Design the cross member that closes a doll's-house chair's seat frame at the front and at the rear; one part should serve both places.

It spans 34 mm between two side rails that are 3.5 mm high. From each side rail a 1 mm pin projects 2.5 mm at mid-height; take this pin axis as the datum. The seat cushion rests on top and is glued there by a cloth hem. At the rear the hem lies 0.6 to 4.1 mm forward of the axis, and at the front 0.1 to 3.6 mm forward of it.

Worst load is a 5 N finger at mid-span. The chair lives indoors, and the front member's face can be seen. We make 600 chairs a year, so 1,200 of these.

One symmetrical bar does both jobs. It is maple, sawn from planed strip, 34 mm long and 3.5 mm high to lie level with the side rails, then stained and lacquered.

The width follows from the hem. At the rear the hem reaches 4.1 mm forward of the pin axis, so I make the bar 8 mm wide, 4 mm each way, which supports nearly all of it. With the pin central, either long edge can face forward.

A 5 N load at mid-span gives 43 N mm on 16.3 mm³, or 2.6 MPa, so strength doesn't set the section. The bar's ends are end grain, where glue alone is weak. Each therefore has a 1.1 mm hole, 2.7 mm deep, for the pin. The long edges are rounded to 0.3 mm.

The part in CadQuery (millimetres):

```python
"""End rail."""

import cadquery as cq

WIDTH = 50
RAIL_H = 3.5
RAIL_R = 0.3
RAIL_W = 8
END_RAIL_L = WIDTH - 2 * RAIL_W
DOWEL_HOLE = 1.1
DOWEL_DEEP = 2.7

rail = cq.Workplane("XY").box(RAIL_W, END_RAIL_L, RAIL_H).edges("|Y").fillet(RAIL_R)
for end in ("<Y", ">Y"):
    rail = (
        rail.faces(end)
        .workplane(origin=(0, 0, 0))
        .hole(DOWEL_HOLE, DOWEL_DEEP)
    )

result = rail
```
